- Floor and sides of an electric chassis's middle, under a deck with 500 kg. 60 a year.
- Datum: chassis middle, x forward, z from the ground. Deck's underside at z 378; nothing below z 220.
- End plates, 557 wide, close it at x ±617 to ±625.
- Two lengthwise rails stand on the floor, inner faces at y ±246.
- Between them: a battery, 960 x 460 x 112, 100 kg, on M10 screws at x ±200 and ±400, y ±200. Beams and play above need 33.
- Electrical boxes up to 150 deep stand outside the rails.
- Tyres at full lock reach x ±649, y ±495; keep 50 away.
- Left side: 130 x 80 window at x 0, 22 mm controls at x 120, 44 mm inlet at x -120. Both sides: probes at x ±290. A 178 x 138 controller drops through the floor at (0, -378).
- Puddles and grit.

The tray has to be a tight floor and a stiff edge for the deck at once, so I fold it from one 3 mm S235 sheet. Laser and brake need no tools of their own at 60 a year.

Height follows from the stack: 3 floor, 112 battery and 33 above it make 148, from z 230 to 378.

Seen from above it is an octagon. The sides stand at y ±505 over x ±450, which gives the boxes their room. From there, slanting walls run to y ±280 at the ends and stay about 150 from the tyres, where a square corner would leave less than 30.

Six flanges, 32 wide, turn inward at the top. They carry the deck's outer screws in pressed-in nuts. They stop short of the end plates, where the wall stands to full height.

The upright seams, mitres and bend reliefs are welded shut after folding. Eight 8 mm holes in the floor let out any water that gets in.

The part in CadQuery (millimetres):

```python
"""Centre tray. Floor, two sides and four corner walls with their flanges, folded from one sheet."""

import math
import cadquery as cq

BELLY_Z, TRAY_TOP, TRAY_T, TRAY_FLANGE = 230, 378, 3, 32
SIDE_X, SIDE_Y, JOINT_X, MODULE_Y = 450, 505, 625, 280
RAIL_Y = 246
RAIL_FLANGE = 38
SIDE_SCREWS = [(x, s * 483) for x in (-400, 0, 400) for s in (-1, 1)]
CORNER_SCREWS = [(e * 543, s * 350) for e in (-1, 1) for s in (-1, 1)]
PROBE_X = 290
PROBE_Z = 305
PROBE_PORT_D = 20
PROBE_SCREWS = [(x, y) for x in (-70, 70) for y in (-15, 15)]
STOP_D, STOP_X, KEY_Z, SOCKET_D, SOCKET_X = 22.5, 120, 263, 44, -120  # stop button, key switch and charge socket on the left side
SOCKET_SCREWS = [(x, y) for x in (-26, 26) for y in (-26, 26)]
SERVICE_WINDOW = (130, 80)
SERVICE_SCREWS = [(x, y) for x in (-72, 72) for y in (-47, 47)]
MAINS_EARTH, DRAIN_D = (-215, 420), 8
TRAY_DRAINS = [(e * x, s * y) for e in (-1, 1) for x, y in ((575, 215), (200, 475)) for s in (-1, 1)]
EAR = 18
BATTERY_SCREWS = [(x, y) for x in (-400, -200, 200, 400) for y in (-200, 200)]
POWER_BOX, CHARGER, CONVERTER, RECEIVER = (270, 150, 110), (150, 140, 60), (130, 130, 60), (90, 70, 32)
BAY_Y, BAY_X = 378, 345
BAY_UNITS = [("Power box", POWER_BOX, (0, BAY_Y)), ("Charger", CHARGER, (-BAY_X, BAY_Y)), ("Converter", CONVERTER, (BAY_X, BAY_Y)),
             ("Converter", CONVERTER, (-BAY_X, -BAY_Y)), ("Receiver", RECEIVER, (BAY_X, -BAY_Y))]
CONTROLLER_AT = (0, -BAY_Y)
BELLY_WINDOW = (186, 146)
BELLY_SCREWS = [(e * 104, s * 50) for e in (-1, 1) for s in (-1, 1)] + [(0, s * 84) for s in (-1, 1)]
Z = cq.Vector(0, 0, 1)
CLEARANCE = {3: 3.4, 4: 4.5, 5: 5.5, 6: 6.6, 8: 9, 10: 11, 12: 13.5}
CLINCH = {5: 6.4, 6: 8.7}  # holes for self-clinching nuts


def shifted(points, by):
    return [(x + by[0], y + by[1]) for x, y in points]


def ear_holes(size, centre=(0, 0)):
    """The four screws of a cased unit."""
    return shifted([(e * (size[0] + EAR) / 2, s * (size[1] / 2 - 12)) for e in (-1, 1) for s in (-1, 1)], centre)


def bosses(on, points, d, length):
    """Cylinders that start at the points of a workplane and run along its normal."""
    return on.pushPoints(points).circle(d / 2).extrude(length)


def beside(points, t):
    """The line that runs t to the left of the points."""
    lefts = [Z.cross(cq.Vector(*b) - cq.Vector(*a)).normalized() for a, b in zip(points, points[1:])]
    moved = [cq.Vector(*p) + (a + b) * (t / (1 + a.dot(b))) for p, a, b in zip(points, [lefts[0], *lefts], [*lefts, lefts[-1]])]
    return [(p.x, p.y) for p in moved]


def tray_corners(y=MODULE_Y):
    """The centre box seen from above, anticlockwise."""
    half = [(-JOINT_X, -y), (-SIDE_X, -SIDE_Y), (SIDE_X, -SIDE_Y), (JOINT_X, -y)]
    return half + [(-a, -b) for a, b in half]


def tray_plan(inset):
    """The same, with the walls moved in by inset; the open ends stay at JOINT_X."""
    half = beside(tray_corners()[:4], inset)
    slide = lambda p, q: (math.copysign(JOINT_X, p[0]), p[1] + (q[1] - p[1]) * (math.copysign(JOINT_X, p[0]) - p[0]) / (q[0] - p[0]))
    half = [slide(half[0], half[1]), half[1], half[2], slide(half[3], half[2])]
    return half + [(-a, -b) for a, b in half]


SIDE_NUTS = {s: [(x + u, PROBE_Z + v) for x in (-PROBE_X, PROBE_X) for u, v in PROBE_SCREWS] for s in (-1, 1)}
SIDE_NUTS[1] += shifted(SOCKET_SCREWS, (SOCKET_X, PROBE_Z)) + shifted(SERVICE_SCREWS, (0, PROBE_Z))
BAY_NUTS = [p for _, size, centre in BAY_UNITS for p in ear_holes(size, centre)]

# The upright seams, the flanges' mitres and the bends' reliefs are welded tight and dressed flush; their beads are left out
t, height, corners = TRAY_T, TRAY_TOP - BELLY_Z, tray_corners()
floor = cq.Workplane("XY", origin=(0, 0, BELLY_Z))
top = cq.Workplane("XY", origin=(0, 0, TRAY_TOP))

tray = floor.polyline(tray_plan(2 * t)).close().extrude(t)
for k, ends, flange in [(k + half, ends, flange) for half in (0, 4) for k, ends, flange in ((0, (1, 5), (12, 4)), (1, (5, 5), (4, 4)), (2, (5, 1), (4, 12)))]:
    a, b = cq.Vector(*corners[k], BELLY_Z), cq.Vector(*corners[k + 1], BELLY_Z)
    along, length = (b - a).normalized(), (b - a).Length
    # across the wall: x points into the tray, y points up
    across = lambda start: cq.Workplane(cq.Plane(a + along * start, Z.cross(along), along))
    gaps = [min(end, 1.7) for end in ends]
    bend = (
        across(ends[0])
        .moveTo(0, 3 * t)
        .lineTo(0, 2 * t)
        .radiusArc((2 * t, 0), -2 * t)
        .lineTo(2 * t, t)
        .radiusArc((t, 2 * t), t)
        .lineTo(t, 3 * t)
        .close()
        .extrude(length - sum(ends))
    )
    wall = (
        across(gaps[0])
        .polyline([(0, 3 * t), (t, 3 * t), (t, height - 3 * t), (0, height - 3 * t)])
        .close()
        .extrude(length - sum(gaps))
    )
    rim = (
        across(flange[0])
        .moveTo(TRAY_FLANGE, height)
        .lineTo(2 * t, height)
        .radiusArc((0, height - 2 * t), -2 * t)
        .lineTo(0, height - 3 * t)
        .lineTo(t, height - 3 * t)
        .lineTo(t, height - 2 * t)
        .radiusArc((2 * t, height - t), t)
        .lineTo(TRAY_FLANGE, height - t)
        .close()
        .extrude(length - sum(flange))
    )
    tray = tray.union(bend).union(wall).union(rim)
    for start in [start for start, end in zip((1, length - 10.5), ends) if end == 1]:  # beside a bulkhead the wall stands to full height
        tray = tray.union(
            across(start)
            .polyline([(0, height - 3 * t), (t, height - 3 * t), (t, height), (0, height)])
            .close()
            .extrude(9.5)
        )

for corner, inside in [pair for pair in zip(corners, tray_plan(TRAY_FLANGE + 2)) if abs(pair[0][0]) == SIDE_X]:
    dx, dy = inside[0] - corner[0], inside[1] - corner[1]
    tray = tray.cut(
        top.pushPoints([((corner[0] + inside[0]) / 2, (corner[1] + inside[1]) / 2)])
        .slot2D(math.hypot(dx, dy) + 1.5, 1.5, math.degrees(math.atan2(dy, dx)))
        .extrude(-t)
    )
tray = tray.cut(top.rect(2 * (JOINT_X - 2 * t - 5), 2 * (RAIL_Y + RAIL_FLANGE + 1)).extrude(-t))
tray = tray.cut(bosses(top, SIDE_SCREWS + CORNER_SCREWS, CLINCH[6], -t))

for s in (-1, 1):
    side = cq.Workplane("XZ", origin=(0, s * SIDE_Y, 0))
    tray = tray.cut(bosses(side, SIDE_NUTS[s], CLINCH[5], s * t))
    tray = tray.cut(bosses(side, [(x, PROBE_Z) for x in (-PROBE_X, PROBE_X)], PROBE_PORT_D, s * t))

left = cq.Workplane("XZ", origin=(0, SIDE_Y, 0))
tray = tray.cut(bosses(left, [(STOP_X, z) for z in (PROBE_Z, KEY_Z)], STOP_D, t))
tray = tray.cut(bosses(left, [(SOCKET_X, PROBE_Z)], SOCKET_D, t))
tray = tray.cut(left.pushPoints([(0, PROBE_Z)]).rect(*SERVICE_WINDOW).extrude(t).edges("|Y").fillet(15))

tray = tray.cut(floor.pushPoints([CONTROLLER_AT]).rect(*BELLY_WINDOW).extrude(t).edges("|Z").fillet(10))
tray = tray.cut(bosses(floor, BATTERY_SCREWS, CLEARANCE[10], t))
tray = tray.cut(bosses(floor, BAY_NUTS + shifted(BELLY_SCREWS, CONTROLLER_AT), CLINCH[5], t))
tray = tray.cut(bosses(floor, [MAINS_EARTH], CLEARANCE[5], t))
tray = tray.cut(bosses(floor, TRAY_DRAINS, DRAIN_D, t))

result = tray
```
